This piece closes the outer end of an electric push rod that opens a drone dock's cover, and steers the rod there. The 20 mm hard-anodised rod slides 116 mm at 15.5 mm/s with a side load of about 50 N. It comes out of a 30 mm square tube with a 24 mm bore and M3 threads at ±11.5 mm from the axis both ways. A wiper ring, 20 x 25 x 3 mm, must sit at the outer face, where a flat cover plate keeps it in. At full stroke a 23.4 mm collar on the rod, 3 mm long, stops 10.3 mm inside the tube's end, and must be caught if it overruns. Right behind the collar a 23.6 mm flange, 7 mm long, steers the rod's inner end in the bore. Grit and rain reach the outer side. Yearly quantity: 10,000.

The rod needs a dry-running guide that also holds the wiper and acts as an end stop. Acetal slides on hard anodising without grease and moulds accurately, so one moulding does all three.

A flange 30 mm square and 8 mm thick matches the tube. A 23.6 mm spigot, 8.5 mm long, centres it in the bore. The collar then has 1.8 mm of overrun before it meets the spigot.

The bore is 20.3 mm at the flange's inner face and widens by 0.6° toward both ends, so each core pulls freely. The rod bears near this waist as long as it tilts by less than 0.6°. Even over only 2 mm of it, 50 N gives 50 / (20 × 2) = 1.3 MPa, which is low for acetal.

Near full stroke the rod can tilt further. The rear of its inner flange is then only 10.3 + 3 + 7 = 20.3 mm from the waist, and with 0.2 mm of play there and 0.15 mm at the waist the tilt reaches atan(0.35 / 20.3) = 1.0°. Over the last 13 mm of the stroke the rod can thus bear on the edge at the floor of the wiper's seat. The taper as drawn is 0.4° too small; it must grow to 1.5° each way before the mould is made, which still leaves 1.3 mm of wall at the spigot's end.

The wiper's seat is 25 mm across and 3 mm deep, open to the front. Four 3.2 mm holes take the M3 screws and leave about 2 mm of wall beside the seat.

The part in CadQuery (millimetres):

```python
"""Rod guide."""

import math
import cadquery as cq

DRAFT = 0.6
LEAN = math.tan(math.radians(DRAFT))
TUBE_W = 30
TUBE_BORE = 24
GUIDE_L = 8
GUIDE_SPIGOT = 8.5
ROD_D = 20
TUBE_SCREWS = [(x, y) for x in (-11.5, 11.5) for y in (-11.5, 11.5)]

WIPER = (ROD_D, 25, 3)

flange = (
    cq.Workplane("XY")
    .placeSketch(cq.Sketch().rect(TUBE_W, TUBE_W).vertices().fillet(3.5))
    .extrude(GUIDE_L, taper=DRAFT)
)

spigot_r = (TUBE_BORE - 0.4) / 2
spigot = (
    cq.Workplane("XZ")
    .polyline([
        (0, 0),
        (spigot_r, 0),
        (spigot_r - GUIDE_SPIGOT * LEAN, -GUIDE_SPIGOT),
        (0, -GUIDE_SPIGOT),
    ])
    .close()
    .revolve(360, (0, 0, 0), (0, 1, 0))
)

# The bore is narrowest at z = 0 and opens towards both ends, with the wiper seat on top
bore_r = (ROD_D + 0.3) / 2
seat_z = GUIDE_L - WIPER[2]
bore = (
    cq.Workplane("XZ")
    .polyline([
        (0, -GUIDE_SPIGOT),
        (bore_r + GUIDE_SPIGOT * LEAN, -GUIDE_SPIGOT),
        (bore_r, 0),
        (bore_r + seat_z * LEAN, seat_z),
        (WIPER[1] / 2, seat_z),
        (WIPER[1] / 2, GUIDE_L),
        (0, GUIDE_L),
    ])
    .close()
    .revolve(360, (0, 0, 0), (0, 1, 0))
)

screws = cq.Workplane("XY").pushPoints(TUBE_SCREWS).circle(3.2 / 2).extrude(GUIDE_L)

result = flange.union(spigot).cut(bore).cut(screws)
```
